Two links of a snake arm meet at this part. One pivots about x, the other about y, in one plane.

- Link ears: 3.5 mm pivot pins turn in bushes whose inner faces are 18.6 mm from the centre. The pins are 9 mm long and reach in to 11.8 mm from the centre; a 2 mm dowel through each, at 14.7 mm, locks it in this part.
- Each link's screw pulls at 14.7 mm from its pivot axis through a fork, 8.6 mm inside and 13 mm outside, on a 2 mm dowel: the lower at +y, the upper at -x. Up to 600 N each from the drive, and 714 N in a knock that presses its overload springs flat.
- Each link must stop dead at 56°. Its ear flanks, which point at the pivot, are there for this, at +x and at -y.
- A circuit board lies on each face, with 2.2 mm holes 9 mm either side of the centre, along y on top and along x below. The boards' facing sides are 8 mm apart, joined by a 10 mm round connector. Solder joints need 2 mm between board and plate; they lie in rows 6.8 and 9.8 mm from the centre, toward +x on top and toward -y below, and reach 5.9 mm to either side.
- The arm must pass a 50 mm hole.
- 16 a year; inside corners R1.25 or more.

With up to 714 N on a 14.7 mm lever in so little room, I choose 7075, milled from both faces. Both faces have the same features, a quarter turn apart.

The plate is 6 mm thick, with 1 mm bosses under the boards, which makes the 8 mm between them. Pegs on the bosses locate the boards, and 1 mm pockets give the solder joints their 2 mm. The connector passes an 11 mm hole.

The arms are 8.2 mm wide, to fit inside the 8.6 mm forks. At an arm's root, 714 N × 5.2 mm on 8.2 × 6 mm gives about 75 MPa from the fork's pull alone.

The arms at +x and -y widen into heads with two horns each, and the ear's flanks land on these. The horns end at a 22 mm radius, so the cross passes a 44 mm hole.

Pivot holes enter each arm's end, and a 2 mm dowel hole crosses each one.

CAD program (CadQuery, mm):

```python
"""Cross. The link below pivots about x, pulls at +y and stops on the horns at +x; the link above pivots about y, pulls at -x and stops at -y."""

import math
import cadquery as cq

CRANK = 14.7
CROSS_T, CROSS_ARM, CROSS_REACH, CROSS_HUB, CROSS_HOLE = 6, 8.2, 18.55, 19, 11
STOP_HEAD, STOP_HORN, STOP_R = (12.5, 18.1), (8.3, 11), 22  # the head along its arm, each horn across it, and the horns' reach
BOSS_D, BOSS_H, BOSS_AT, BOARD_PEG = 3.6, 1, 9, 2.1  # each board sits on two pegged bosses, and its mate draws it on to them
SOLDER_ROOM, SOLDER_ROOM_X = (6.8, 15.2, 1), 7.9  # a pocket under the board's solder joints, which leaves them 2 mm
PIVOT_D = 3.5
PIVOT_L = 9
CRANK_PIN_D = 2
LOCK_HOLE = 2.2
BUSH_L = 2.2
BUSH_FLANGE = 6
CORNER, DRILL_POINT = 1.25, 118  # the radius that the small cutter leaves, and the angle at the end of a blind hole
LEAD_IN = 0.3
BOARD_T = 1
BOARD_Z = CROSS_T / 2 + BOSS_H
BUSH_X = CROSS_REACH + 0.05
PIVOT_DEPTH = CROSS_REACH - (BUSH_X + BUSH_L - PIVOT_L) - 0.2  # the pin's nose seats in the drill's point


def at(corners):
    """Picks the upright edges that stand on the corners (x, y)."""
    return lambda edge: any(math.dist(edge.Center().toTuple()[:2], c) < 0.01 for c in corners)


def bore(y, *profile):
    """A profile of (x, radius), turned about the line along x at y."""
    return cq.Workplane("XY", origin=(0, y, 0)).polyline(profile).close().revolve(360, (0, 0), (1, 0))


(neck, back), (gap, wide) = STOP_HEAD, STOP_HORN
arm, flange = CROSS_ARM / 2, BUSH_FLANGE / 2
root = math.sqrt((CROSS_HUB / 2) ** 2 - arm**2)  # where the arms' sides leave the hub
outline = [
    (wide, -wide), (STOP_R, -wide), (STOP_R, -gap), (back, -gap), (CROSS_REACH, -flange),
    (CROSS_REACH, flange), (back, gap), (STOP_R, gap), (STOP_R, wide), (neck, wide), (neck, arm),
    (arm, arm), (arm, CROSS_REACH), (-arm, CROSS_REACH), (-arm, arm),
    (-CROSS_REACH, arm), (-CROSS_REACH, -arm), (-arm, -arm),
    (-arm, -neck), (-wide, -neck), (-wide, -back), (-gap, -back), (-flange, -CROSS_REACH),
    (flange, -CROSS_REACH), (gap, -back), (wide, -back),
]
outer_corners = [(arm, CROSS_REACH), (-arm, CROSS_REACH), (-CROSS_REACH, arm), (-CROSS_REACH, -arm), (neck, wide), (-wide, -neck)]
# The inside corners of the outline, which a cutter leaves round
hollow_corners = [
    (wide, -wide), (back, -gap), (back, gap), (neck, arm), (-arm, -neck),
    (root, arm), (arm, root), (-arm, root), (-root, arm), (-root, -arm), (-arm, -root),
]

plate = (
    cq.Workplane("XY")
    .polyline(outline).close().extrude(CROSS_T / 2)
    .union(cq.Workplane("XY").circle(CROSS_HUB / 2).extrude(CROSS_T / 2))
    .intersect(cq.Workplane("XY").circle(STOP_R).extrude(CROSS_T / 2))
)
plate = plate.edges("|Z").filter(at(outer_corners)).fillet(1)
plate = plate.edges("|Z").filter(at(hollow_corners)).fillet(CORNER)

solder_room = (
    cq.Workplane("XY", origin=(SOLDER_ROOM_X, 0, CROSS_T / 2 - SOLDER_ROOM[2]))
    .box(*SOLDER_ROOM, centered=(True, True, False))
    .edges("|Z").fillet(CORNER)
)
half = plate.cut(cq.Workplane("XY").circle(CROSS_HOLE / 2).extrude(CROSS_T / 2))
for d, top in ((BOSS_D, BOARD_Z), (BOARD_PEG, BOARD_Z + BOARD_T)):
    half = half.union(cq.Workplane("XY").pushPoints([(0, BOSS_AT), (0, -BOSS_AT)]).circle(d / 2).extrude(top))
half = half.cut(solder_room).faces(">Z").edges().chamfer(LEAD_IN)

# The lower half is the upper one, turned over about the diagonal
cross = half.union(half.rotate((0, 0, 0), (1, -1, 0), 180))

pivot_end = CROSS_REACH - PIVOT_DEPTH
pivot = bore(
    0,
    (CROSS_REACH, 0),
    (CROSS_REACH, PIVOT_D / 2 + LEAD_IN),
    (CROSS_REACH - LEAD_IN, PIVOT_D / 2),
    (pivot_end, PIVOT_D / 2),
    (pivot_end - PIVOT_D / 2 / math.tan(math.radians(DRILL_POINT / 2)), 0),
)
for k in range(4):
    cross = cross.cut(pivot.rotate((0, 0, 0), (0, 0, 1), 90 * k))

arm_dowel = bore(
    CRANK,
    (arm, 0),
    (arm, CRANK_PIN_D / 2 + LEAD_IN),
    (arm - LEAD_IN, CRANK_PIN_D / 2),
    (-CROSS_ARM, CRANK_PIN_D / 2),
    (-CROSS_ARM, 0),
)
head_dowel = bore(
    -CRANK,
    (-wide, 0),
    (-wide, LOCK_HOLE / 2),
    (-arm, LOCK_HOLE / 2),
    (-arm, CRANK_PIN_D / 2),
    (arm, CRANK_PIN_D / 2),
    (arm, LOCK_HOLE / 2),
    (wide, LOCK_HOLE / 2),
    (wide, 0),
)
for dowel in (arm_dowel, head_dowel):
    cross = cross.cut(dowel).cut(dowel.rotate((0, 0, 0), (0, 0, 1), 90))

result = cross
```
